A ducted propeller on the flank of a cable-hung underwater vehicle needs a guard against knocks from the ship's side, one a year, in seawater. From the propeller's axis and the duct's mouth: the duct is 460 mm across with stops out to 258 mm radius, its motor ends 380 mm behind the mouth, and nothing may stand more than 345 mm outboard. The guard can be carried by a crown beam, 880 to 1,040 mm above the axis, whose outer face is 669 mm inboard at 90 mm ahead of the mouth and slants outward by 30° toward the rear, and by an upright plate 275 mm inboard, 280 mm wide and centred 115 mm behind the mouth, which reaches 303 mm below the axis.

One broad strap can run from the beam, down past the duct, round its outer side and back under it to the upright plate. It is held at both ends and has no joint in the zone that gets hit.

I use 10 mm 316, 490 mm wide: from 90 mm ahead of the duct's mouth to 20 mm behind the motor. It leaves the beam level, bends down by 54° at 80 mm inside radius, and curls through 126° round the duct at 265 mm. That clears the stops by 7 mm. Its outside is 275 mm from the axis, within the 345 mm allowed.

The inner end is cut at the beam's 30° slant, so it meets the face along its whole width. The cut ends about 15 mm before the first bend, so it stays in flat metal.

The blank is laser-cut with its inner end left square. The curl is rolled. The first bend, 160 mm across inside, is too tight for most rolls that take 10 mm plate, so a press brake makes it in small steps with its standard tools. The slant is cut after that: cut earlier, its short side would leave the brake only 15 mm to hold. Its long edges are broken by 0.3 mm with a hand grinder.

The model, in FreeCAD:

```python
"""Right guard. The origin is on the propeller's axis at the middle of the strap's width, 155 mm behind the duct's mouth;
x runs outboard, y up and z forward."""

import FreeCAD as App
import Part
from FreeCAD import Vector
from math import cos, radians, sin, tan

PLATE = 10
FLANGE = 15
EDGE_BREAK = 0.3  # on the strap's long edges
BEAM_W = 100
BEAM_R = 470
THRUSTER_X = 1050
THRUSTER_Z = 2975
DUCT_FOOT = 260
STAND_X = THRUSTER_X - DUCT_FOOT - FLANGE
GUARD_FRONT, GUARD_W, GUARD_Z, GUARD_SLOPE, GUARD_KNEE, GUARD_CURL = -380, 490, 3885, 54, 80, 265


def polar(radius, angle):
    return Vector(radius * cos(radians(angle)), radius * sin(radians(angle)), 0)


def guard_root(y):
    """How far from the machine's middle the crown beam's outer face lies. Here y is the machine's: from its middle to the rear."""
    return (BEAM_R + BEAM_W / 2 + y * sin(radians(30))) / cos(radians(30))


def guard_path(offset):
    """The strap's line at this distance from its inside face, from the crown beam to the stand."""
    slope = radians(GUARD_SLOPE)
    touch = polar(GUARD_CURL + PLATE / 2, 90 - GUARD_SLOPE)
    rise = GUARD_Z - THRUSTER_Z - touch.y
    setback = (GUARD_KNEE + PLATE / 2) * tan(slope / 2)
    start = guard_root(GUARD_FRONT) - THRUSTER_X
    centre = Vector(touch.x - rise / tan(slope) - setback, GUARD_Z - THRUSTER_Z - GUARD_KNEE - PLATE / 2, 0)
    knee, curl = GUARD_KNEE + offset, GUARD_CURL + offset
    knee_arc = [centre + polar(knee, a) for a in (90, 90 - GUARD_SLOPE / 2, 90 - GUARD_SLOPE)]
    curl_arc = [polar(curl, a) for a in (90 - GUARD_SLOPE, -GUARD_SLOPE / 2, -90)]
    first = Vector(start, centre.y + knee, 0)
    last = Vector(STAND_X - THRUSTER_X, -curl, 0)
    edges = [
        Part.LineSegment(first, knee_arc[0]).toShape(),
        Part.Arc(*knee_arc).toShape(),
        Part.LineSegment(knee_arc[2], curl_arc[0]).toShape(),
        Part.Arc(*curl_arc).toShape(),
        Part.LineSegment(curl_arc[2], last).toShape(),
    ]
    return edges, first, last


front, rear = (guard_root(y) - THRUSTER_X for y in (GUARD_FRONT, GUARD_FRONT + GUARD_W))

inside, inside_first, inside_last = guard_path(0)
outside, outside_first, outside_last = guard_path(PLATE)
stand_end = Part.LineSegment(inside_last, outside_last).toShape()
beam_end = Part.LineSegment(outside_first, inside_first).toShape()
profile = Part.Face(Part.Wire([*inside, stand_end, *reversed(outside), beam_end]))
part = profile.extrude(Vector(0, 0, GUARD_W))
part.translate(Vector(0, 0, -GUARD_W / 2))

bottom = GUARD_Z - THRUSTER_Z - PLATE
corners = [(front, GUARD_W / 2), (front, -GUARD_W / 2), (rear, -GUARD_W / 2), (front, GUARD_W / 2)]
wedge = Part.Face(Part.makePolygon([Vector(x, bottom, z) for x, z in corners]))
part = part.cut(wedge.extrude(Vector(0, 2 * PLATE, 0))).Solids[0]

long_edges = [e for e in part.Edges
              if abs(abs(e.CenterOfMass.z) - GUARD_W / 2) < 0.001 and e.Length > 2 * PLATE]
result = part.makeChamfer(EDGE_BREAK, long_edges)
Part.show(result)
```
